Between a small centrifugal pump and a finned cold plate, this part forms the pump's floor and keeps delivered liquid, up to about 0.13 bar higher, from the inlet side. The datum is the centre of the ceiling that it is screwed to, z up, in a room of 45.6 x 67.6 mm; the 2.2 mm screws sit at (±20.2, ±22). The impeller turns about (0, -8) with its vanes 0.5 mm above the ceiling's level; its 3 mm shaft ends at z -1.5 and needs a lower seat, and a thrust washer, 6 mm with flats 5 mm apart, must rest at z 1 without turning. Inlet liquid comes down at x -12.5, y 15.5 to 30, in a channel 6 mm wide, and a 1.5 mm cord must seal round the volute (20 mm radius) and the outlet at x 12.5, y up to 30. Below, a 3 mm rubber pad on fins, its top at z -4.2, must be pressed down round its 4 x 54.4 mm slot. The fins, centred under the datum, run 39 mm along x and take up 56.85 mm along y; the pad has a cut-out of 4.8 mm diameter round each screw.

I mould it in PPS-GF40 with a straight pull, as a 3 mm plate.

- **Suction:** a 14 mm hole under the impeller takes the warm liquid. Spokes 1.5 mm wide carry a hub in its middle, with the shaft's seat and a flatted pocket, 0.5 mm deep, for the washer.
- **Inlet:** a 6 mm wide opening from y 25 to the rear edge lets cool liquid down, outside the seal.
- **Casing seal:** the groove is 1.15 mm deep, so the 1.5 mm cord is squeezed by 23%.
- **Pad:** beads 1.2 mm wide and 1.9 mm high bite 0.7 mm into the rubber. One surrounds a 16 mm wide trough over the slot; two more press near the fins' ends.
- **Centring:** the shaft does it. The screw holes are 2.6 mm wide, so the screws only clamp.
- **Gate:** the front edge stands back 1 mm more, so that the gate's stub clears the wall.

The model, in CadQuery:

```python
"""Partition. The pump's floor, screwed to the body's ceiling over the casing seal.

The origin is in the plate's underside, 3 mm below the centre of the ceiling, z up.
"""

from math import acos, atan2, cos, degrees, hypot, radians, sin
import cadquery as cq

FIN_T = 0.15
FIN_PITCH = 0.3
FINS = 190
FIN_SPAN = (FINS - 1) * FIN_PITCH + FIN_T
ROOM_W, ROOM_L, ROOM_R, ROOM_PLAY = 46, 68, 4, 0.4
PARTITION_T, TROUGH_W = 3, 16
BEAD_W, BEAD_H, BEAD_X, BEAD_L = 1.2, 1.9, 16, 48  # only the beads squeeze the pad, so that it has room to bulge
TROUGH_L = FIN_SPAN - 2 * BEAD_W  # the outermost fins carry the bead that shuts the trough's ends
EYE_D, SPIDER_D, SPIDER_H, SPOKE_W, POCKET_H, POCKET_LEAD_IN, DOWN_Y = 14, 8, 4, 1.5, 0.5, 0.2, 25
GATE_ROOM = 1  # the front edge stands back, so that the gate's vestige clears the body's wall
STUD_X, STUD_Y, STUD_D, STUD_BORE = 20.2, 22, 4.4, 2.6  # wide holes: the shaft centres the partition, and the screws only clamp it
PARTITION_SCREWS = [(i * STUD_X, j * STUD_Y) for j in (-1, 1) for i in (-1, 1)]
CASING_GROOVE_W = 1.9
CASING_GROOVE_H = 1.15
CASING_LAND = 0.9
PUMP_Y = -8
TONGUE_R = 17
THROAT_W = 3
THROAT_ANGLE = 15
SHAFT_D = 3
SHAFT_SEAT = 3
SEAT_PLAY = 0.1
THRUST_FLATS = 5
BUSH_D = 6
PORT_X = 12.5
RISER_W = 6
CHANNEL_END = 30


def polar(radius, angle, center=(0, 0)):
    return center[0] + radius * cos(radians(angle)), center[1] + radius * sin(radians(angle))


def casing_outline(grow=0):
    """Centre line of the casing seal: a belt round the volute and the outlet's channel."""
    shift, land = THROAT_W / 4, CASING_LAND + grow
    pump, pump_r = polar(shift, THROAT_ANGLE, (0, PUMP_Y)), TONGUE_R + THROAT_W - shift + land
    outlet, outlet_r = (PORT_X, CHANNEL_END - RISER_W / 2), RISER_W / 2 + land
    dx, dy = outlet[0] - pump[0], outlet[1] - pump[1]
    way, wrap = degrees(atan2(dy, dx)), degrees(acos((pump_r - outlet_r) / hypot(dx, dy)))
    return (
        cq.Workplane("XY", origin=(0, 0, PARTITION_T))
        .moveTo(*polar(pump_r, way + wrap, pump))
        .threePointArc(polar(pump_r, way + 180, pump), polar(pump_r, way - wrap, pump))
        .lineTo(*polar(outlet_r, way - wrap, outlet))
        .threePointArc(polar(outlet_r, way, outlet), polar(outlet_r, way + wrap, outlet))
        .close()
    )


def rounded_block(width, length, radius, height, center=(0, 0)):
    return cq.Workplane("XY").center(*center).rect(width, length).extrude(height).edges("|Z").fillet(radius)


def flatted_disc(diameter, flats, height):
    return (
        cq.Workplane("XY")
        .circle(diameter / 2)
        .extrude(height)
        .intersect(cq.Workplane("XY").rect(2 * diameter, flats).extrude(height))
    )


plate = rounded_block(
    ROOM_W - 2 * ROOM_PLAY,
    ROOM_L - 2 * ROOM_PLAY - GATE_ROOM,
    ROOM_R - ROOM_PLAY,
    PARTITION_T,
    (0, GATE_ROOM / 2),
)
# down hole under the inlet
down_hole = rounded_block(RISER_W, ROOM_L, 1, PARTITION_T, (-PORT_X, DOWN_Y + ROOM_L / 2))
groove = (
    casing_outline(CASING_GROOVE_W / 2)
    .extrude(-CASING_GROOVE_H)
    .cut(casing_outline(-CASING_GROOVE_W / 2).extrude(-CASING_GROOVE_H))
)

# one bead round the trough over the pad's slot, one along each end of the fins, and the screws' studs
trough_bead = rounded_block(TROUGH_W + 2 * BEAD_W, TROUGH_L + 2 * BEAD_W, 2 + BEAD_W, -BEAD_H).cut(
    rounded_block(TROUGH_W, TROUGH_L, 2, -BEAD_H)
)
end_beads = cq.Workplane("XY").pushPoints([(-BEAD_X, 0), (BEAD_X, 0)]).slot2D(BEAD_L, BEAD_W, 90).extrude(-BEAD_H)
studs = cq.Workplane("XY").pushPoints(PARTITION_SCREWS).circle(STUD_D / 2).extrude(-BEAD_H)

partition = (
    plate.cut(down_hole)
    .cut(groove)
    .union(trough_bead)
    .union(end_beads)
    .union(studs)
    .copyWorkplane(cq.Workplane("XY", origin=(0, 0, PARTITION_T)))
    .pushPoints(PARTITION_SCREWS)
    .hole(STUD_BORE)
    .pushPoints([(0, PUMP_Y)])
    .hole(EYE_D)
)

# spokes across the suction hole
spokes = cq.Workplane("XY", origin=(0, PUMP_Y, 0)).rect(EYE_D + 1, SPOKE_W).extrude(PARTITION_T)
spider = cq.Workplane("XY", origin=(0, PUMP_Y, 0)).circle(SPIDER_D / 2).extrude(SPIDER_H + POCKET_H)

# pocket that keeps the thrust washer from turning, and the lower seat of the shaft
pocket = flatted_disc(BUSH_D + 2 * SEAT_PLAY, THRUST_FLATS + 2 * SEAT_PLAY, POCKET_H).translate((0, PUMP_Y, SPIDER_H))
partition = (
    partition.union(spokes)
    .union(spider)
    .cut(pocket)
    .copyWorkplane(cq.Workplane("XY", origin=(0, PUMP_Y, SPIDER_H)))
    .pushPoints([(0, 0)])
    .cskHole(SHAFT_D + SEAT_PLAY, SHAFT_D + 0.6, 60, depth=SHAFT_SEAT)
)

pocket_rim = cq.selectors.BoxSelector(
    (-SPIDER_D / 2 + 0.5, PUMP_Y - SPIDER_D / 2 + 0.5, SPIDER_H + POCKET_H - 0.1),
    (SPIDER_D / 2 - 0.5, PUMP_Y + SPIDER_D / 2 - 0.5, SPIDER_H + POCKET_H + 0.1),
    boundingbox=True,
)
partition = partition.faces(">Z").edges(pocket_rim).chamfer(POCKET_LEAD_IN)

result = partition
```
